Between the elbow and the wrist of a bench robot arm runs one rigid link. Take the elbow ring's face as z = 0 and its axis as the origin, with x toward the wrist.

- Elbow ring: 48.4 mm across; four 4-40 screws on a 24 mm circle at 45°; a 4 mm pilot dowel on the axis, 2.4 proud; two 5 mm dowels at y = ±18, 5 proud.
- Elbow body: 58 across, fixed, 1 mm behind the ring's face. Its index mark meets one on the link's −x side when the arm is straight.
- A snap cap 58 across shuts the elbow end. Its ring is 45.7 across, and its barbs stand 0.6 out, 14 mm in from the rim.
- Wrist: a drum 48 across, its axis at x = 170, parallel to the elbow's. It stands on a round foot 29 across, whose face is at x = 143 and centre at z = 24. Three 4-40 screws reach 6 mm past that face at radius 10.5, one on the +z side and one to each side. A 45° chin joins the foot to the drum on the +z side. The wrist's motor goes in from the −z end, and its ear, 6 wide, stands 0.9 out of the drum toward the link.
- A flat cable with a 9.8 × 4.5 plug passes along it. Where it enters and leaves, a slit rubber plug of 14.2 × 7.7 × 3 holds it.
- Moment about the elbow axis: 1.6 N m held, 4.2 N m peak.
- No motor or board is in it.
- 50 are made a year.

With no heat source inside, PLA will do, and it is stiffer than PETG. The link is printed on the flat back that also lies on the elbow ring, so bending about the elbow axis runs along the layers.

A 37 mm tube with a 26.8 mm bore carries the load. At 4.2 N m a solid wall sees 4,200 × 18.5 / 66,700 = 1.2 MPa, so stiffness and handling set its size. The bore's roof slopes at 45° to print without supports.

The hub is 58 across and open at the top, so a driver reaches the four elbow screws. They clamp 3 mm under their washers in a 7.2 mm floor, which is also deep enough for the 5 mm dowels.

At the wrist a 9 mm end wall holds three brass inserts. The tube's end is hollowed to clear the drum by 0.2 mm, and a shaped pocket locates the wrist's foot. Two slots of 13 × 6 mm pass the cable's plug.

CAD program (CadQuery, mm):

```python
"""Forearm."""

import math
import cadquery as cq

FOREARM = 170
SADDLE_FACE = 27  # from a wrist drum's axis to the face that it stands on
SADDLE_Z = -29  # the middle of a wrist drum's foot, behind the drum's output face
SCREW_4_HOLE = 3.2  # 4-40 x 3/8 in socket cap
WASHER_D = 7
INSERT_4_D, INSERT_4_LENGTH = 4, 5.7
DOWEL_4 = (4, 6, 3.6)  # diameter, length, and length inside the ring
DOWEL_5 = (5, 10, 5)
REAMED = 0.03  # a dowel's hole is reamed so much under size in the ring, and over size in the link
FIT = 0.2  # between printed pieces that push together
EDGE = 0.5  # lead-in at the hub's rim
WASHER_CLAMP = 3
WASHER_BORE = WASHER_D + 2 * FIT
EAR_PITCH = 43.85
EAR_R = 3
MEDIUM_D, MEDIUM_BOLTS, MEDIUM_DOWEL_R = 58, 24, 18
SMALL_D, SMALL_BACK, SMALL_BOLTS = 48, -22.5, 21
MARK_W, MARK_DEEP, MARK_L = 1, 0.6, 4  # takes a 1 mm blade across the joint's gap
ELBOW_MARKS = (270, 180)
CAP_FIT = 0.15
CATCH_Z = 14
BARB, BARB_RAMP = 0.6, 0.6  # the barb's back is a 45 degree ramp: the cap pulls off with about 10 N
CABLE_SLOT = (13, 6)  # passes the corners of the cable's plug by 0.35
GRIP_SEAT, GRIP_T, GRIP_LIP = (14.2, 7.2), 3, 1  # the slit rubber plug that holds the cable, behind the lip of a slot
FACET = 48  # slope of the facets beside a tube's flat back
FORE_HUB = 48
FORE_TUBE_D, FORE_TUBE_Z = 37, 24
FORE_NOTCH_W, FORE_NOTCH_R = 7, 25
FORE_HUB_BORE, FORE_FLOOR, FORE_BORE, FORE_END_WALL = 23, 7.2, 26.8, 9
FORE_OUTLET = 118  # the bus leaves the tube
SADDLE_D = 29
SADDLE_SCREWS = (90, 180, 270)


def polar(r, angle):
    return (r * math.cos(math.radians(angle)), r * math.sin(math.radians(angle)))


def turned(*corners):
    """Half a section through the z axis, from (radius, height) corners, turned about that axis."""
    return cq.Workplane("XZ").polyline(corners).close().revolve(360, (0, 0, 0), (0, 1, 0))


def rod(d, low, high, places=((0, 0),)):
    return cq.Workplane("XY", origin=(0, 0, low)).pushPoints(places).circle(d / 2).extrude(high - low)


def bar(x0, x1, wide, low, high):
    return cq.Workplane("XY", origin=((x0 + x1) / 2, 0, (low + high) / 2)).box(x1 - x0, wide, high - low)


def cable_slot(plane, deep):
    """A mouth that passes the plug, and behind its lip the seat of a cable grip; z points out of the wall."""
    mouth = cq.Workplane(plane).workplane(offset=-GRIP_LIP).slot2D(*CABLE_SLOT).extrude(3 * GRIP_LIP)
    seat = cq.Workplane(plane).workplane(offset=-deep).slot2D(*GRIP_SEAT).extrude(deep - GRIP_LIP)
    return mouth.union(seat)


def dowel_hole(dowel, place):
    """The link's hole for a dowel, with a lead-in."""
    d, length, inside = dowel
    r = (d + REAMED) / 2
    deep = length - inside + FIT
    return turned((0, 0), (r + 0.3, 0), (r, 0.3), (r, deep), (0, deep)).translate(place)


def side_mark(angle, r, low):
    return bar(r - MARK_DEEP, r + 1, MARK_W, low, low + MARK_L).rotate((0, 0, 0), (0, 0, 1), angle)


def catch_groove(bore, inner_face, way=1):
    """For the barbs of a cap whose arms point along way."""
    r = bore - CAP_FIT
    corners = [(r, -BARB_RAMP - 0.05), (r + BARB + 0.2, 0.2 * BARB_RAMP / BARB - 0.05), (r + BARB + 0.2, 0.5), (r, 2.2)]
    return turned(*[(radius, inner_face + way * (CATCH_Z + z)) for radius, z in corners])


def tube_outside(d, z, back, length):
    """A round tube about height z whose flat back, at height back, lies on the printer's bed."""
    r = d / 2
    touch = polar(r, FACET - 90)
    flat = (r - (z - back) * math.cos(math.radians(FACET))) / math.sin(math.radians(FACET))
    return (
        cq.Workplane("YZ")
        .moveTo(touch[0], z + touch[1])
        .threePointArc((0, z + r), (-touch[0], z + touch[1]))
        .lineTo(-flat, back)
        .lineTo(flat, back)
        .close()
        .extrude(length)
    )


def tube_inside(d, z, length):
    """A bore with a 45 degree roof and a short bridge."""
    r = d / 2
    touch, roof = polar(r, 45), r + 0.6
    flat = r * math.sqrt(2) - roof
    return (
        cq.Workplane("YZ")
        .moveTo(touch[0], z + touch[1])
        .threePointArc((0, z - r), (-touch[0], z + touch[1]))
        .lineTo(-flat, z + roof)
        .lineTo(flat, z + roof)
        .close()
        .extrude(length)
    )


FORE_END = cq.Plane(origin=(FOREARM - SADDLE_FACE, 0, FORE_TUBE_Z), xDir=(0, 0, -1), normal=(1, 0, 0))  # the tube's end face
HUB_CABLE = cq.Plane(origin=(-MEDIUM_D / 2, 0, FORE_TUBE_Z), xDir=(0, 0, -1), normal=(-1, 0, 0))
FORE_CABLE = cq.Plane(origin=(FORE_OUTLET, FORE_TUBE_D / 2 - GRIP_LIP, FORE_TUBE_Z), xDir=(0, 0, -1), normal=(0, 1, 0))  # z points out of the tube's +y side
WRIST_Z = FORE_TUBE_Z + SADDLE_Z  # the wrist drum's output face


def saddle(play=0.0):
    """The round foot of a wrist drum on the tube's end face, with a 45 degree chin toward +z."""
    deep = SADDLE_FACE - 15
    foot = cq.Workplane(FORE_END).circle(SADDLE_D / 2 + play).extrude(deep)
    rim = cq.Wire.makeCircle(
        SADDLE_D / 2 - FIT + play,
        cq.Vector(FOREARM - SADDLE_FACE + FIT, 0, FORE_TUBE_Z),
        cq.Vector(1, 0, 0),
    )
    chin = cq.Solid.extrudeLinear(cq.Face.makeFromWires(rim), cq.Vector(deep, 0, deep))
    return foot.union(cq.Workplane(obj=chin))


r = MEDIUM_D / 2
bolts = [polar(MEDIUM_BOLTS / 2, angle) for angle in (45, 135, 225, 315)]
saddle_holes = (
    cq.Workplane(FORE_END)
    .pushPoints([polar(SMALL_BOLTS / 2, angle) for angle in SADDLE_SCREWS])
    .circle(INSERT_4_D / 2)
    .extrude(-INSERT_4_LENGTH - 1.5)
)

arm = (
    turned((0, 0), (r - 1, 0), (r, 1), (r, FORE_HUB), (0, FORE_HUB))
    .cut(bar(FORE_NOTCH_R, r + 1, FORE_NOTCH_W, FORE_TUBE_Z, FORE_HUB))
    .union(tube_outside(FORE_TUBE_D, FORE_TUBE_Z, 0, FOREARM))
    .cut(turned((0, FORE_FLOOR), (FORE_HUB_BORE, FORE_FLOOR), (FORE_HUB_BORE, FORE_HUB - EDGE), (FORE_HUB_BORE + EDGE, FORE_HUB), (0, FORE_HUB)))
    .cut(catch_groove(FORE_HUB_BORE, FORE_HUB, -1))
    .cut(tube_inside(FORE_BORE, FORE_TUBE_Z, FOREARM - SADDLE_FACE - FORE_END_WALL))
    # the pilot and the two driving dowels
    .cut(dowel_hole(DOWEL_4, (0, 0, 0)))
    .cut(dowel_hole(DOWEL_5, (0, MEDIUM_DOWEL_R, 0)))
    .cut(dowel_hole(DOWEL_5, (0, -MEDIUM_DOWEL_R, 0)))
    .cut(side_mark(ELBOW_MARKS[1], r, 0))
    .cut(rod(SCREW_4_HOLE, 0, WASHER_CLAMP, bolts))
    .cut(rod(WASHER_BORE, WASHER_CLAMP, FORE_FLOOR, bolts))
    .cut(cable_slot(HUB_CABLE, 3 * GRIP_T))
    .cut(cable_slot(FORE_CABLE, 3 * GRIP_T))
    .cut(rod(SMALL_D + 2 * FIT, -1, FORE_HUB, [(FOREARM, 0)]))
    .cut(saddle(FIT))
    # the motor's inner ear passes here as it goes in
    .cut(rod(2 * (EAR_R + 2 * FIT), WRIST_Z, WRIST_Z - SMALL_BACK, [(FOREARM - EAR_PITCH / 2, 0)]))
    .cut(saddle_holes)
)

result = arm
```
